- Guards a robot's wiring where it climbs through the base gear. The bundle is about 11 mm thick, twists up to 170° each way, and is threaded with small plugs on.
- Datum: top of the turret's floor, which turns with the upper end of the wires.
- The floor has a 27.5 hole and two M3 threads on a 42 circle.
- Below it a hollow shaft with a 29 bore spins at up to 5,000 rpm, from 7 to 74.5 below the datum.
- Round the hole stand M4 screw heads, 7 across, on a 57 circle.
- Fitted from above, after those screws.
- 300 a year.

The wires must never touch the spinning bore, so the lining is fixed to the turret's floor and hangs through the whole shaft. At 80 long it ends 5.5 below the spinning bore.

Its outside is 27.4. The floor's hole guides it with 0.1 of play, and 0.8 remains all round to the shaft. The bore is 24, which leaves a 1.7 wall and as much room as possible for plugs and for wires that shift as they twist. Both mouths are rounded, since that is where the bundle bends and rubs.

Acetal slides well against wire insulation, and if the tube is pushed aside it won't score the shaft. It is drilled and turned from bar; a wall this thin needs the tailstock's support.

The collar is 49 across and 2 thick. The M4 heads leave a circle of 50, so it just drops between them and takes two M3 screws.

The model, in CadQuery:

```python
"""J1 tube."""

import cadquery as cq

CLEAR = {3: 3.4}
HOLLOW_25_BORE = 29
J1_COLLAR = 49
J1_COLLAR_SCREWS = [(42 / 2, 0), (-42 / 2, 0)]
COLLAR_T = 2
TUBE_PLAY = 1.5
EDGE = 0.3


def cable_tube(unit_bore, bore, collar, screws, length):
    """Keeps the harness off a hollow gear's spinning shaft; the collar's underside is z = 0, and both mouths are rounded."""
    d = unit_bore - TUBE_PLAY - 0.1
    inner = cq.selectors.RadiusNthSelector(0)
    outer = cq.selectors.RadiusNthSelector(-1)
    return (
        cq.Workplane("XY")
        .circle(collar / 2)
        .extrude(COLLAR_T)
        .faces("<Z")
        .workplane()
        .circle(d / 2)
        .extrude(length)
        .faces(">Z")
        .workplane()
        .hole(bore)
        .faces(">Z")
        .edges(outer)
        .chamfer(EDGE)
        .faces(">Z")
        .edges(inner)
        .fillet(1.8)
        .faces("<Z")
        .edges(inner)
        .fillet(0.4 * (d - bore))
        .faces(">Z")
        .workplane(origin=(0, 0, 0))
        .pushPoints(screws)
        .hole(CLEAR[3])
    )


result = cable_tube(HOLLOW_25_BORE, 24, J1_COLLAR, J1_COLLAR_SCREWS, 80)
```
